- Turns the push of two racks into rotation for a clamp's gear.
- Datum: the shaft's inner end.
- Bearing rings, bore 50.8 mm, lie at 0 to 55.6 and 341 to 396.6 mm. The outer one locates the shaft.
- Racks of module 5, 20 degrees, are centred at 99 and 275 mm. Their pitch lines run 40 mm from the axis and their teeth are 40 mm wide there.
- The racks push with up to 40 kN together, at slow speed. The shaft turns both ways.
- A 95 mm cylinder crosses between them at 187 mm, its axis 78 mm above the shaft's.
- A gear hub, bore 50.8 mm, sits from 417 to 492 mm and takes the full torque through two 14 x 9 x 70 keys.
- 60 a year.

A 40 mm pitch radius means 16 teeth. Each pinion takes 20 kN; by Lewis that is about 20,000 / (40 x 5 x 0.295) = 340 MPa at the tooth root. That calls for 42CrMo4 with hardened teeth. I cut the pinions from the shaft itself, and hob both in one chucking so that their teeth line up and the racks share the load.

The cylinder's underside passes 30.5 mm above the axis, where a 45 mm tip radius would strike it. Between the pinions the shaft therefore necks down to 56 mm, which leaves 2.5 mm.

The torque is 40 kN x 40 mm = 1.6 kN m. On the 39.8 mm core between the two key seats that makes 130 MPa of shear. The outer 56 mm shoulder lies against its bearing ring; the inner one stands 2 mm off, so the two don't fight over position.

The model, in CadQuery:

```python
"""Flange pinion shaft."""

import math
import cadquery as cq

P19 = 19.05
SLIP = 0.03
CUT_ROOM = 2
UNIT_RING = (69, -9.2, 46.4)
SHAFT_KEY = (14, 9, 70, 5.5)
BOTH_SIDES = (0, 180)  # the gear's hub has two keys, half a turn apart
HOUSING_X = 675
HOUSING_OUT = 1035
CARTRIDGE_X = (1020, 1090)
CARTRIDGE_SEAT = 2
LOCK_THREAD_X = (CARTRIDGE_X[1] - CARTRIDGE_SEAT - 3, CARTRIDGE_X[1] + 12)
RACK_MODULE, PINION_TEETH, PINION_W, NECK_W, BACKLASH = 5, 16, 48, 80, 0.3
RACK_REACH, RACKS_APART = 144, 176  # the cylinder lies between two racks, so that its push is balanced
RACK_X = HOUSING_OUT - P19 - RACK_REACH
SHAFT_D = 50.8
SHAFT_BODY = 56
GEAR_X = LOCK_THREAD_X[1]
GEAR_HUB = (95, 75)


def half_section(outside, edge=1):
    """Half the section of a turned piece from z = 0: steps of (diameter, up to z), with the outer corners chamfered."""
    corners, start = [], 0
    for d, end in outside:
        corners += [cq.Vector(d / 2, start), cq.Vector(d / 2, end)]
        start = end
    corners += [cq.Vector(0, start), cq.Vector(0, 0)]
    points = []
    for before, corner, after in zip(corners[-1:] + corners, corners, corners[1:] + corners[:1]):
        a, b = corner - before, after - corner
        if corner.x > 0 and a.cross(b).z > 0:
            size = min(edge, a.Length / 2, b.Length / 2)
            points += [corner - a.normalized() * size, corner + b.normalized() * size]
        else:
            points.append(corner)
    return cq.Workplane("XZ").polyline([(p.x, p.y) for p in points]).close()


def key_seat(key, d, z):
    """The pockets for two keys in a shaft along z, toward +x and -x, with their middle at z."""
    width, _, length, deep = key
    seat = (
        cq.Workplane(cq.Plane(origin=(d / 2 - deep, 0, z), xDir=(0, 0, 1), normal=(1, 0, 0)))
        .slot2D(length, width)
        .extrude(2 * deep)
    )
    pockets = cq.Workplane("XY")
    for turn in BOTH_SIDES:
        pockets = pockets.add(seat.rotate((0, 0, 0), (0, 0, 1), turn))
    return pockets


def turned(x, y, angle):
    """The point (x, y), turned about the origin by an angle in radians."""
    return (x * math.cos(angle) - y * math.sin(angle), x * math.sin(angle) + y * math.cos(angle))


def tooth_gaps(module, teeth, z, length):
    """The gaps of a hobbed 20 degree involute wheel that has a tooth on +x."""
    pitch, angle, gap_w = module * teeth / 2, math.radians(20), math.pi * module / 2 + BACKLASH
    base, tip, corner, deep = pitch * math.cos(angle), pitch + 1.1 * module, 0.25 * module, module

    def flank(r):
        roll = math.acos(base / r)
        return turned(r, 0, gap_w / (2 * pitch) - (math.tan(angle) - angle) + math.tan(roll) - roll)

    def root(degrees):
        """The fillet that the hob's rounded corner leaves."""
        lean, aside = math.radians(degrees), gap_w / 2 - deep * math.tan(angle) - corner / math.cos(angle)
        x = pitch - deep - corner * math.cos(lean)
        y = deep * math.tan(lean) + corner * math.sin(lean)
        return turned(x, y, (aside - deep * math.tan(lean)) / pitch)

    def other_side(points):
        return [(x, -y) for x, y in reversed(points)]

    fillet_points, start = [root(a) for a in (0, 20, 40, 55, 64, 70)], math.hypot(*root(70))
    flank_points = [root(70), *(flank(start + (tip - start) * k / 5) for k in range(1, 6))]
    gap = (
        cq.Workplane("XY", origin=(0, 0, z))
        .spline(fillet_points)
        .spline(flank_points)
        .lineTo(tip + module, 0)
        .lineTo(*other_side(flank_points)[0])
        .spline(other_side(flank_points))
        .spline(other_side(fillet_points))
        .close()
        .extrude(length)
    )
    gaps = cq.Workplane("XY")
    for k in range(teeth):
        gaps = gaps.add(gap.rotate((0, 0, 0), (0, 0, 1), (k + 0.5) * 360 / teeth))
    return gaps


INNER_UNIT_X = HOUSING_X + P19
BODY_X = (INNER_UNIT_X + UNIT_RING[2] + CUT_ROOM, HOUSING_OUT + UNIT_RING[1])  # a pinion shaft's shoulders; the outer one lies against its bearing
PINIONS_X = (RACK_X - (RACKS_APART + PINION_W) / 2, RACK_X + (RACKS_APART + PINION_W) / 2)  # over both pinions
GEAR_KEY_X = GEAR_X + GEAR_HUB[1] / 2


def pinion_shaft(start, end, keys_x):
    """A shaft along z, its inner end at z = 0, with a pinion for each rack; the cylinder crosses the neck between them.

    start, end and keys_x count from the machine's middle, outward along the shaft.
    """
    journal, tip, (low, high) = SHAFT_D - SLIP, RACK_MODULE * (PINION_TEETH + 2), PINIONS_X
    steps = [(journal, BODY_X[0]), (SHAFT_BODY, low), (tip, high), (SHAFT_BODY, BODY_X[1]), (journal, end)]
    shaft = half_section([(d, x - start) for d, x in steps], edge=0.5).revolve(360, (0, 0, 0), (0, 1, 0))
    neck = (
        cq.Workplane("XY", origin=(0, 0, RACK_X - NECK_W / 2 - start))
        .circle(tip)
        .circle(SHAFT_BODY / 2)
        .extrude(NECK_W)
    )
    shaft = shaft.cut(neck).cut(tooth_gaps(RACK_MODULE, PINION_TEETH, low - start, high - low))
    for x in keys_x:
        shaft = shaft.cut(key_seat(SHAFT_KEY, SHAFT_D, x - start))
    return shaft


COUNTER_X = (INNER_UNIT_X + UNIT_RING[1], GEAR_X + GEAR_HUB[1])

result = pinion_shaft(*COUNTER_X, [GEAR_KEY_X])
```
